Three identical gears step a servo motor down to a boat's steering tube, each turning on its own fixed 6 mm pin. Module 1.5 throughout. With the gear's lower end as z = 0, its low teeth drive the next member: for the last gear a 72-tooth wheel, shift -0.4, 12 mm wide from z = 0, at 63 mm centres and 6 to 1. Between fellow gears, centres are 36 mm, the ratio is 3 to 1, and each gear stands 15 mm above the one it drives. The first is driven by a 12-tooth motor pinion, shift +0.4, also at 36 mm, from z = 14 to 23. Fixed faces leave 22.6 mm endways. Two bronze bushes, 10 mm across and 10 mm long, press into each gear. Peak output torque is 30 N m; the motor runs at 3,200 rpm. Greased, sealed case. 12,000 a year.

The ratios and centres give 12 teeth below and 36 above. Shifts of +0.4 and -0.4 thicken the small teeth without moving the centres.

The last gear is worst off: 30 N m at a 54 mm pitch radius is 556 N on a small tooth. Over 12 mm of width, with a form factor of about 0.3, that is 556 / (12 x 1.5 x 0.3) = 103 MPa. Hardened sintered steel carries it. At 12,000 a year, pressing powder forms both sets of teeth in one stroke; cutting the small set close against the wheel would need a gap for the tool.

The small teeth are 15 mm long, which sets each wheel level with its driver. The wheel is 7 mm thick. Together they make 22 mm, with 0.6 mm of end float.

The 10 mm bore leaves 2.7 mm of steel under the small teeth. It is ground after hardening, and its mouths are chamfered for the bushes.

The part in CadQuery (millimetres):

```python
"""Compound gear."""

import math
import cadquery as cq

MODULE = 1.5
PINION = 12
WHEEL = 36
SHIFT = 0.4
BACKLASH = 0.12
PINION_L = 15
WHEEL_L = 7


def polar(r, degrees):
    return r * math.cos(math.radians(degrees)), r * math.sin(math.radians(degrees))


def teeth(count, shift, z=0):
    """The outline of an involute gear with a tooth on +x."""
    pressure, pitch = math.radians(20), MODULE * count / 2
    base, tip, root = pitch * math.cos(pressure), pitch + MODULE * (1 + shift), pitch - MODULE * (1.25 - shift)
    involute = lambda angle: math.tan(angle) - angle
    at_base = (math.pi / 2 + 2 * shift * math.tan(pressure)) / count - BACKLASH / 2 / pitch + involute(pressure)
    start = max(base, root)
    flank = [
        (r, math.degrees(at_base - involute(math.acos(min(base / r, 1)))))
        for r in (start + (tip - start) * (k / 4) ** 1.5 for k in range(5))
    ]
    half = flank[0][1]
    outline = cq.Workplane("XY", origin=(0, 0, z))
    for k in range(count):
        middle, following = k * 360 / count, (k + 1) * 360 / count
        up = [polar(r, middle - a) for r, a in flank]
        down = [polar(r, middle + a) for r, a in flank]
        outline = outline.spline(up).lineTo(*down[-1]).spline(down[::-1])
        if root < base:
            outline = outline.lineTo(*polar(root, middle + half)).lineTo(*polar(root, following - half))
        outline = outline.lineTo(*polar(start, following - half))
    return outline.wire()


GEAR_BORE = 10  # H7, the standard seat of an ISO 2795 bush

length = PINION_L + WHEEL_L
bore_r = GEAR_BORE / 2
mouth_r = (GEAR_BORE + 1.1) / 2

# The bore, with a 45 degree lead-in 0.4 deep at each end
bore = (
    cq.Workplane("XZ")
    .polyline([
        (0, 0),
        (mouth_r, 0),
        (mouth_r - 0.4, 0.4),
        (bore_r, 0.4),
        (bore_r, length - 0.4),
        (mouth_r - 0.4, length - 0.4),
        (mouth_r, length),
        (0, length),
    ])
    .close()
    .revolve(360, (0, 0, 0), (0, 1, 0))
)

gear = (
    teeth(PINION, SHIFT)
    .extrude(PINION_L)
    .union(teeth(WHEEL, -SHIFT, PINION_L).extrude(WHEEL_L))
    .cut(bore)
)

result = gear
```
